Cabinet doors of 1.2 mm DC01 have a window 418 × 345 mm. This rail runs inside the door along the window's upper or lower edge. It carries the screwed bead that holds the glass, and it must set the squeeze of the glazing tape whatever the fitter's screwdriver does.

Depths are from the door's outer face, other distances outward from the window's edge.

- The pane is 5 mm thick and laps the door by 8 mm. Tape on both its faces is 3 mm free and works at 2.1 mm.
- The bead takes 3.5 mm tapping screws at 14.5 mm out, at mid-length and 195 mm either side.
- Below the pane, two rubber blocks 40 × 13 × 7 mm stand 105 mm either side of the middle, against the glass edge. They pass its 19 N to this rail.
- The side rails end 9 mm out. Their upright webs have outer faces 22 mm beyond the window's sides.
- The gasket seat begins 57 mm out.

The doors are powder coated after welding. We need 3,000 rails a year.

Door skin, two squeezed tapes and glass add up to 1.2 + 2 × 2.1 + 5 = 10.4 mm, so the bead must land at that depth. A Z-shaped rail does this with its height: the foot lies on the door, the top flange ends at 10.4 mm, and the screws can only pull the bead down to it.

It is laser cut and joggled from 1 mm DC01, welded to the door through its 12 mm foot, and coated with it.

The web stands 21 mm from the window's edge. That leaves exactly 13 mm to the glass for the setting blocks, which push straight against it. The top flange starts at 10 mm, so the pane drops in with 2 mm to spare and the side rails' ends stay clear.

Three 2.7 mm holes take the tapping screws. They sit well away from the blocks, and 14.5 mm out they miss the glass.

At 462 mm, the rail ends level with the side rails' webs and supports the bead into the corners.

The model, in OpenSCAD:

```openscad
// Long glazing rail.

$fn = 96;

SKIN = 1.2;
THIN = 1;
WINDOW_W = 418;
GLASS = 5;
BED = 2.1;
BEAD_Z = SKIN + GLASS + 2 * BED;
BEAD_SCREW = 14.5;
LONG_SCREWS = [-195, 0, 195];
RAIL_WEB = 21;
eps = 0.01;

// Unit normal to the left of the line from a to b.
function left(a, b) = [a.y - b.y, b.x - a.x] / norm(b - a);

// Arc round the bend at p, between the normals m and n, at a distance d to the left of the line.
function bend_arc(p, m, n, t, bend, d) =
    let (
        turn = sign(cross(m, n)),
        r = turn > 0 ? (bend + 1) * t : -bend * t,
        centre = p + (m + n) * r / (1 + m * n),
        start = atan2(m.y, m.x),
        sweep = turn * acos(m * n),
        steps = ceil($fn * abs(sweep) / 360)
    )
    [for (i = [0 : steps])
        let (a = start + sweep * i / steps)
        centre - (r - d) * [cos(a), sin(a)]];

// One face of the sheet, at a distance d to the left of the line.
function sheet_face(t, points, bend, d) =
    let (
        last = len(points) - 1,
        lefts = [for (i = [0 : last - 1]) left(points[i], points[i + 1])]
    )
    [
        points[0] + d * lefts[0],
        for (i = [1 : last - 1])
            each bend_arc(points[i], lefts[i - 1], lefts[i], t, bend, d),
        points[last] + d * lefts[last - 1]
    ];

// Section of sheet that lies to the left of a line; bend is the inside radius in thicknesses.
module folded(t, points, bend = 1) {
    line = sheet_face(t, points, bend, 0);
    other = sheet_face(t, points, bend, t);
    polygon(concat(line, [for (i = [len(other) - 1 : -1 : 0]) other[i]]));
}

module bar(length) {
    rotate([90, 0, 90])
        linear_extrude(height = length, center = true)
            children();
}

// y is measured outward from the window's edge.
module glazing_bar(length, screws, hole) {
    difference() {
        bar(length) children();
        for (x = screws)
            translate([x, BEAD_SCREW, -eps])
                cylinder(h = BEAD_Z + 2 * eps, d = hole);
    }
}

length = WINDOW_W + 44;
screws = LONG_SCREWS;

glazing_bar(length, screws, 2.7)
    folded(THIN, [
        [10, BEAD_Z - THIN],
        [RAIL_WEB, BEAD_Z - THIN],
        [RAIL_WEB, SKIN],
        [33, SKIN]
    ]);
```
